A lifting plate slides on six ground steel rods, 20 mm in diameter, and bends a little under load. Each rod needs a bush that follows it and doesn't jam.

Datum: the lower face of the aluminium guide plate, z up. The plate is 10 mm thick and has a hole of 31.2 mm for the bush. The bush must be able to shift 0.6 mm to any side and tilt half a degree, then centre itself again.

It's also the lift's end stop. At the bottom of the stroke a rubber ring, 3 mm thick and 30 mm across, sits between the bush and a surface at z 22.5. At the top, a similar ring on the part below arrives at z -4 and pushes the bush upward, with up to 2.2 kN if the drive stalls.

Side load is about 290 N, speed 12.5 mm/s, stroke 50 mm. Greased once, dry room. Volume: 1,200 a year.

Slow sliding on a ground rod suits greased phosphor bronze, turned from cored bar. The stops fix the length: from z -4 to 19.5, or 23.5 mm. Without the grease groove and the chamfers at both ends, 19.5 mm of that bears on the rod. Side pressure is then 290 / (20 x 19.5) = 0.74 MPa.

The bore is 20.1 mm, for 0.1 mm of play. A groove inside, 3 mm wide, stores grease.

The body is 30 mm, so it can shift 0.6 mm in its hole. An O-ring of 26 x 3 centres it. Its groove is 26.2 mm across, which leaves 2.5 mm to the hole and squeezes the ring by 17 %.

A 36 mm flange rests on the plate, and a second groove below takes a circlip. The plate has 0.3 mm of play between flange and groove, and the 1.5 mm circlip has 0.1 mm more in its 1.6 mm groove. That makes 0.4 mm of end play; over 36 mm it allows 0.6 degrees of tilt, where half a degree is asked. If the drive stalls at the top, 2.2 kN on the groove's 0.7 mm shoulder gives 34 MPa.

The outside, grooves and bore are turned in one chucking, so they are concentric.

CAD program (build123d, mm):

```python
"""Guide bush. z = 0 is its lower end, 4 mm below the guide plate's lower face."""

from build123d import *

PLATE_T = 10
HEIGHT = 260
STROKE = 50
PLATE_Z = HEIGHT - PLATE_T
SKIRT_T = 1.5
GUIDE_PLATE_Z = 226
GUIDE_PLATE_T = 10
NUT_FLANGE_T = 10
NUT_Z = 143
YOKE_T = 12
NUT_PAD_T = 4
YOKE_Z = NUT_Z + NUT_FLANGE_T + NUT_PAD_T
ROD_D = 20
ROD_PLAY = 0.1
BUFFER_H = 3
BUSH_D = 30
BUSH_FLANGE_D = 36
BUSH_END_PLAY = 0.3
RING_GROOVE_D = 26.2
RING_GROOVE_W = 4
GREASE_GROOVE_D, GREASE_GROOVE_W, GREASE_GROOVE_Z = 21, 3, 15
CLIP_GROOVE_D = 28.6
CLIP_GROOVE_W = 1.6
ROD_TOP = PLATE_Z - SKIRT_T
BUSH_Z = YOKE_Z + YOKE_T + BUFFER_H + STROKE
GUIDE_TOP = GUIDE_PLATE_Z + GUIDE_PLATE_T
RING_Z, CLIP_GROOVE_Z = GUIDE_PLATE_Z + GUIDE_PLATE_T / 2, GUIDE_PLATE_Z - BUSH_END_PLAY - CLIP_GROOVE_W
LEAD_IN = 0.5
UP = (Align.CENTER, Align.CENTER, Align.MIN)


def round_step(d, z0, z1, mode=Mode.ADD, at=(0, 0)):
    with Locations((*at, z0)):
        Cylinder(d / 2, z1 - z0, align=UP, mode=mode)


def rims(builder, *which):
    """The circular edges about the z axis with these (diameter, z)."""
    circles = builder.edges().filter_by(GeomType.CIRCLE)
    return [e for e in circles for d, z in which if abs(2 * e.radius - d) < 0.003 and (e.arc_center - Vector(0, 0, z)).length < 0.003]


top, bore = ROD_TOP - BUFFER_H - BUSH_Z, ROD_D + ROD_PLAY
clip, ring = CLIP_GROOVE_Z - BUSH_Z, RING_Z - RING_GROOVE_W / 2 - BUSH_Z
with BuildPart() as bush:
    round_step(BUSH_D, 0, top)
    round_step(BUSH_FLANGE_D, GUIDE_TOP - BUSH_Z, top)
    for d, z, width in ((CLIP_GROOVE_D, clip, CLIP_GROOVE_W), (RING_GROOVE_D, ring, RING_GROOVE_W)):
        with BuildSketch(Plane.XY.offset(z)):
            Circle(BUSH_D / 2)
            Circle(d / 2, mode=Mode.SUBTRACT)
        extrude(amount=width, mode=Mode.SUBTRACT)
    Hole(bore / 2)
    round_step(GREASE_GROOVE_D, GREASE_GROOVE_Z, GREASE_GROOVE_Z + GREASE_GROOVE_W, Mode.SUBTRACT)
    chamfer(rims(bush, (BUSH_D, 0), (bore, 0), (bore, top)), LEAD_IN)

result = bush.part
```
